Keeps welding dust from falling through a cable slot in the floor of a robot's turret.
- The slot's walls are 20 mm high. Its outline in mm, as corner (x, y, radius): (-137, -14, 8), (-94, -14, 8), (-94, 35, 10), (-66, 84, 10), (-92, 102, 10), (-122, 63, 30), (-135, 22, 30).
- One round bundle of cables, 18 mm thick, crosses it at (-104, 62). It leans 53° from the vertical, toward 55° from the x axis.
- The bundle shifts a little as the turret swings, and its cables must not chafe.
- The bundle is laid before the seal goes in, and its cables have plugs on their ends.
- It must come out by hand when cables are changed.
- It carries no load. Need: 3,000 a year.

The slot has an odd outline and rough cast walls, and the cables move, so a soft filler suits better than a fitted plate. Closed-cell foam keeps dust out and gives with the bundle. A steel-rule die cuts the outline, the opening and a slit between them in one stroke.

The outline is the slot's own, grown by 3.5 mm all round. That squeeze holds the piece in place without screws and lets it be pulled out by hand. It is 8 mm thick, well inside the 20 mm walls.

A leaning round bundle cuts the foam as an ellipse, about 18 x 30 mm. The opening is therefore an oblong of 34 x 16 mm, turned to 55°. Its width nips the bundle by 2 mm, and its length leaves room for most of the slant. The foam gives for the rest.

With an opening closed all round, the foam can't go round the laid bundle, nor come off it without every plug being threaded through. So a slit runs through the full 8 mm, from the middle of the opening's long side straight to the rim between the corners at (-122, 63) and (-92, 102), 10.4 mm long. It is a plain cut of one blade, drawn 0.2 mm wide only to show in the model. The squeeze in the slot keeps it shut.

The part in build123d (millimetres):

```python
"""Slot seal. Closed-cell foam round the bundle keeps welding dust out of the cable slot"""

import math
from build123d import *

def polar(radius, angles, centre=(0, 0)):
    """Spots on a circle: at these angles, or so many evenly spaced."""
    angles = [360 * k / angles for k in range(angles)] if isinstance(angles, int) else angles
    return tuple((centre[0] + radius * math.cos(math.radians(a)), centre[1] + radius * math.sin(math.radians(a))) for a in angles)


def oblong(u0, u1, v0, v1, radius=0):
    return [(u0, v0, radius), (u1, v0, radius), (u1, v1, radius), (u0, v1, radius)]


CABLE_SLOT = [(-137, -14, 8), (-94, -14, 8), (-94, 35, 10), (-66, 84, 10), (-92, 102, 10), (-122, 63, 30), (-135, 22, 30)]
SLOT_WAY_AT = (-104, 62)
SLOT_SEAL_T = 8
SLOT_SEAL_SQUEEZE = 3.5


def point(side, level, spot=(0, 0)):
    u, v = spot[:2]
    return Vector({"X": (level, u, v), "Y": (u, level, v), "Z": (u, v, level)}[side[-1]])


def swung(corners, angle, centre=(0, 0)):
    """Spots or corners, turned about the origin and then moved to the centre."""
    cos, sin = polar(1, [angle])[0]
    return [(centre[0] + u * cos - v * sin, centre[1] + u * sin + v * cos, *rest) for u, v, *rest in corners]


def neighbours(corners):
    """Each corner with its radius and the directions in which the outline comes and goes."""
    for before, here, after in zip([corners[-1], *corners], corners, [*corners[1:], corners[0]]):
        p = Vector(here[:2])
        yield p, here[2], (p - Vector(before[:2])).normalized(), (Vector(after[:2]) - p).normalized()


def inset(corners, distance):
    hand = math.copysign(1, sum(a[0] * b[1] - a[1] * b[0] for a, b in zip(corners, [*corners[1:], corners[0]])))
    moved = []
    for p, radius, come, go in neighbours(corners):
        q = p + Vector(0, 0, hand).cross(come + go) * distance / (1 + come.dot(go))
        moved.append((q.X, q.Y, radius and max(radius - math.copysign(1, hand * come.cross(go).Z) * distance, 2)))
    return moved


def corner_arcs(corners):
    """Start, middle and end of each rounded corner."""
    arcs = []
    for p, radius, come, go in neighbours(corners):
        half = math.acos(max(-1, min(1, come.dot(go)))) / 2
        leg = radius * math.tan(half)
        middle = p + (go - come).normalized() * radius * (1 / math.cos(half) - 1) if radius else p
        arcs.append([(q.X, q.Y) for q in (p - come * leg, middle, p + go * leg)])
    return arcs


def outline(corners, side="Z", level=0):
    """The sketch through corners (u, v, radius)."""
    arcs = [[point(side, level, spot) for spot in arc] for arc in corner_arcs(corners)]
    edges = []
    for arc, following in zip(arcs, [*arcs[1:], arcs[0]]):
        if (arc[0] - arc[2]).length > 1e-6:
            edges.append(Edge.make_three_point_arc(*arc))
        if (arc[2] - following[0]).length > 1e-6:
            edges.append(Edge.make_line(arc[2], following[0]))
    return Face(Wire(edges))


def pad(axis, corners, start, end, draft=0, edge=0, mode=Mode.ADD):
    """Extrudes an outline from one level to another, with draft and a rounded far edge."""
    along = point(axis, math.copysign(1, end - start))
    sketch = outline(corners, axis, start)
    if sketch.normal_at().dot(along) < 0:
        sketch = outline(corners[::-1], axis, start)
    with BuildPart() as feature:
        extrude(sketch, abs(end - start), taper=draft)
        if edge:
            fillet(feature.faces().sort_by(Axis((0, 0, 0), along))[-1].edges(), edge)
    add(feature.part, mode=mode)


SLOT_SEAL_OUTLINE, SLOT_WAY = inset(CABLE_SLOT, -SLOT_SEAL_SQUEEZE), swung(oblong(-17, 17, -8, 8, 7), 55, SLOT_WAY_AT)
SLOT_SEAL_SLIT = swung(oblong(-0.1, 0.1, 0, 20), 55, SLOT_WAY_AT)  # from the opening past the rim; one blade cuts it, without width

with BuildPart() as part:
    pad("Z", SLOT_SEAL_OUTLINE, 0, SLOT_SEAL_T)
    pad("Z", SLOT_WAY, 0, SLOT_SEAL_T, mode=Mode.SUBTRACT)
    pad("Z", SLOT_SEAL_SLIT, 0, SLOT_SEAL_T, mode=Mode.SUBTRACT)  # lets the foam go round the laid bundle

result = part.part
```
